Each leg of a six-legged robot has a level link between hip and knee. Machined forks form its ends; the member between them is to be designed.

- Forks: 14.8 mm spigots, 18 mm long, that face each other. Their shoulders stand 44 mm and 231 mm from the hip pin.
- A 3 mm pin stands out of each spigot, 5 mm from its shoulder and 8.8 mm from the axis at its tip. Both are on the same side and keep the two hinge pins parallel.
- Load: 170 N of pull with the robot on three legs, and up to 21 N m of twist, with 6 N m of sideways bending near the knee, when the leg's drives stall against a gripping foot.
- A 2.5 mm lead runs through the middle.
- 18 a year.

Twist governs here, and a round closed tube carries it with the least weight. I choose drawn 6061-T6 tube, 18 mm outside with a 1.5 mm wall. Its torsional section modulus is 593 mm³, so 21 N m gives 35 MPa between the forks. Bending adds 6 N m/296 mm³ = 20 MPa, and the 170 N pull on 78 mm² only 2 MPa.

The 15 mm bore leaves 0.2 mm on the spigots' diameter for adhesive. Each bond has about 840 mm² at a radius of 7.4 mm, so the twist puts 3.4 MPa on it.

The tube is sawn to 187 mm, the distance between the shoulders. Each end has one notch, 3.06 mm wide, through the wall on the same side. The notches fit closely round the pins, and so line up the forks while the adhesive cures. The lead passes through the open bore.

The part in CadQuery (millimetres):

```python
"""Thigh tube. z = 0 is its end on the hip fork's shoulder, 44 mm from the hip pin."""

import cadquery as cq

THIGH_LENGTH = 275
KEY_D = 3
KEY_AT = 5
KEY_PLAY = 0.06
THIGH_D, THIGH_WALL = 18, 1.5
FORK_SHOULDER = 44


def key_notches(*ends, play=KEY_PLAY):
    """The notches for the key pins at these ends of a tube, seen along x."""
    width = KEY_D + play
    return (
        cq.Workplane("YZ")
        .pushPoints([(0, z) for z in ends])
        .slot2D(2 * KEY_AT + 1 + width, width, 90)
    )


d = THIGH_D
wall = THIGH_WALL
length = THIGH_LENGTH - 2 * FORK_SHOULDER

tube = (
    cq.Workplane("XY")
    .circle(d / 2)
    .circle(d / 2 - wall)
    .extrude(length)
    .cut(key_notches(0, length).extrude(-d))
)

result = tube
```
